In a robot's belt drive an 8 mm plate slides on the inside of the side wall to tighten two belts, and is then clamped. This part is the clamp's inner half and holds the tightening screws. Datum: the motor's axis, x level, y up, angles from x.

- Five M6 screws come through wall and plate: four on a 74 mm circle at 45° and every 90°, one at (38.4, −58.5).
- The plate's round boss, 48 mm across, stands in the middle and moves 3 mm any way.
- Two M5 screws push on the boss from −93.6° and −19.9°, each with up to 750 N.
- Pillars 16 mm across stand on the plate at (±33, 48) and (52.7, −80.3), and move with it.
- Depth available: 15 mm.
- Dry; 300 a year.

Five loose nuts would be hard to hold behind the plate, so one tapped piece replaces them. It is a flat ring with one lug, laser cut from 10 mm 6061 plate and then drilled and tapped.

- Bore 57 mm: 4.5 mm round the boss, of which the travel uses 3.
- Outside 92 mm: 6 mm of metal beyond the M6 threads, and 4 mm short of the two upper pillars, which may come 3 mm nearer.
- Lug: 14 mm wide, out to the fifth screw. It ends at a radius of 77 mm, 11 mm before the lowest pillar.
- Thickness: ten turns of M6, and 2.5 mm left on each side of the M5 holes, which run radially at half height.

Each M5 thread is as long as the ring is wide, 17.5 mm, so 750 N is a light load on it. The holes lie exactly in the belts' directions, so each screw works mainly on its own belt.

The model, in CadQuery:

```python
"""Nut ring. It clamps the bearing plate to the wall, and carries one jack screw in the line of each belt."""

import math
import cadquery as cq

TYRE_D = 250
WHEELBASE = 350
AXLE_Z = TYRE_D / 2
BELT_PITCH = 8
PULLEY_TEETH = 24
BELT_TEETH = (55, 115)
SHORT_C, LONG_C = [(n - PULLEY_TEETH) * BELT_PITCH / 2 for n in BELT_TEETH]
MOTOR_Y = (SHORT_C**2 - LONG_C**2) / (2 * WHEELBASE)
MOTOR_Z = AXLE_Z + math.sqrt(SHORT_C**2 - (MOTOR_Y + WHEELBASE / 2) ** 2)
BELT_ANGLES = [math.degrees(math.atan2(AXLE_Z - MOTOR_Z, y - MOTOR_Y)) for y in (-WHEELBASE / 2, WHEELBASE / 2)]
FORK = sum(BELT_ANGLES) / 2  # its x runs midway between the two belts
CRADLE_GUIDE, LUG_W = 70, 14
NUT_RING = (57, 92, 10)
BRACKET_PCD = 74


def circle(diameter, count, start=0):
    return [(diameter / 2 * math.cos(math.radians(start + 360 * k / count)), diameter / 2 * math.sin(math.radians(start + 360 * k / count))) for k in range(count)]


BRACKET_SCREWS = circle(BRACKET_PCD, 4, 45)
CLAMP_SCREWS = [*BRACKET_SCREWS, *circle(2 * CRADLE_GUIDE, 1, FORK)]


def nut_ring_blank():
    inside, outside, high = NUT_RING
    lug = (
        cq.Workplane("XY")
        .center(CRADLE_GUIDE / 2, 0)
        .slot2D(CRADLE_GUIDE + LUG_W, LUG_W)
        .extrude(high)
        .rotate((0, 0, 0), (0, 0, 1), FORK)
    )
    return (
        cq.Workplane("XY")
        .circle(outside / 2)
        .extrude(high)
        .union(lug)
        .cut(cq.Workplane("XY").circle(inside / 2).extrude(high))
    )


inside, outside, high = NUT_RING
ring = nut_ring_blank().cut(cq.Workplane("XY").pushPoints(CLAMP_SCREWS).circle(6 / 2).extrude(high))

jack = (
    cq.Workplane("YZ", origin=(outside / 2, 0, high / 2))
    .circle(5 / 2)
    .extrude(-((outside - inside) / 2 + 1))
)
for angle in BELT_ANGLES:
    ring = ring.cut(jack.rotate((0, 0, 0), (0, 0, 1), angle))

result = ring
```
